- The fixed core of a tiny outrunner motor that drives a quadcopter's propeller: it carries bearings and stator and bolts to the arm.
- Heights in mm along the axis, from the mounting face.
- Arm: three M1.4 screws on a 6.6 circle, which stand 1.7 out of its face.
- Two ball bearings, 4 outside and 1.2 wide. The shaft fixes their outer end faces at 0 and 6.7.
- Stator: bore 4.84, from 4.4 to 6.5, bonded on. Its three 0.8 leads leave toward the arm.
- The rotor's rim turns from 4.1 upward, inner radius 5.7.
- Loads: thrust of 1.1 N toward the arm, torque of 6.7 mN m.
- Dry air to 35 °C; 80,000 a year.

The bearings must line up on a 1.5 mm shaft, so both seats are turned in one chucking, the far one by a hooked tool through the bore, from 7075-T6 bar. The seats are 3.99 mm for a light press, and the 3.3 mm bore between them leaves a shoulder behind each bearing. The thrust goes into one of these shoulders.

Outside, the tube steps from 5.1 to 4.8 mm at 4.4 mm height, which gives the stator a ledge and a 0.02 mm glue gap. Only 0.4 mm of wall is left over the outer bearing, hence the strong alloy. The bond is lightly loaded: 6.7 mN m at 2.4 mm radius is 2.8 N over 32 mm².

The foot is 9.6 mm across and 1.8 mm thick, so the screws use 1.7 mm of thread and stop short of the windings. Three scallops are milled between the screws, and the leads pass out through one of them. The piece is anodised.

The part in build123d (millimetres):

```python
"""Motor base."""

from functools import cache
from build123d import *

MOTOR_PCD = 6.6
BASE_D, BASE_T, TUBE_D, TUBE_END = 9.6, 1.8, 5.1, 6.7
SCALLOP_R, SCALLOP_AT, MOTOR_THREAD = 3.6, 6.7, (1.4, 0.3)
BEARING_D = 4
BEARING_W = 1.2
TUBE_BORE = 3.3
BEARING_SEAT_D = BEARING_D - 0.01  # a light press
LEAD_IN, LEAD_STEP = 0.3, 0.1  # length and rise of the cone that starts each press
STATOR_SEAT_D = 4.8
STATOR_AT = 4.4


def turned(profile):
    """A solid of revolution about z from (radius, z) points."""
    with BuildPart() as solid:
        with BuildSketch(Plane.XZ):
            Polygon(*profile, align=None)
        revolve(axis=Axis.Z)
    return solid.part


@cache
def make_motor_base():
    seat, bore = BEARING_SEAT_D / 2, TUBE_BORE / 2
    with BuildPart() as base:
        add(turned([(seat, LEAD_IN), (seat + LEAD_STEP, 0), (BASE_D / 2, 0), (BASE_D / 2, BASE_T - 0.3), (BASE_D / 2 - 0.3, BASE_T), (TUBE_D / 2, BASE_T), (TUBE_D / 2, STATOR_AT), (STATOR_SEAT_D / 2, STATOR_AT),
                    (STATOR_SEAT_D / 2, TUBE_END - LEAD_IN), (STATOR_SEAT_D / 2 - LEAD_STEP, TUBE_END), (seat + LEAD_STEP, TUBE_END), (seat, TUBE_END - LEAD_IN),
                    (seat, TUBE_END - BEARING_W), (bore, TUBE_END - BEARING_W), (bore, BEARING_W), (seat, BEARING_W)]))
        with BuildSketch():
            with PolarLocations(SCALLOP_AT, 3, 60):
                Circle(SCALLOP_R)
            with PolarLocations(MOTOR_PCD / 2, 3):
                Circle(MOTOR_THREAD[0] / 2)
        extrude(amount=BASE_T, mode=Mode.SUBTRACT)
    return base.part


result = make_motor_base()
```
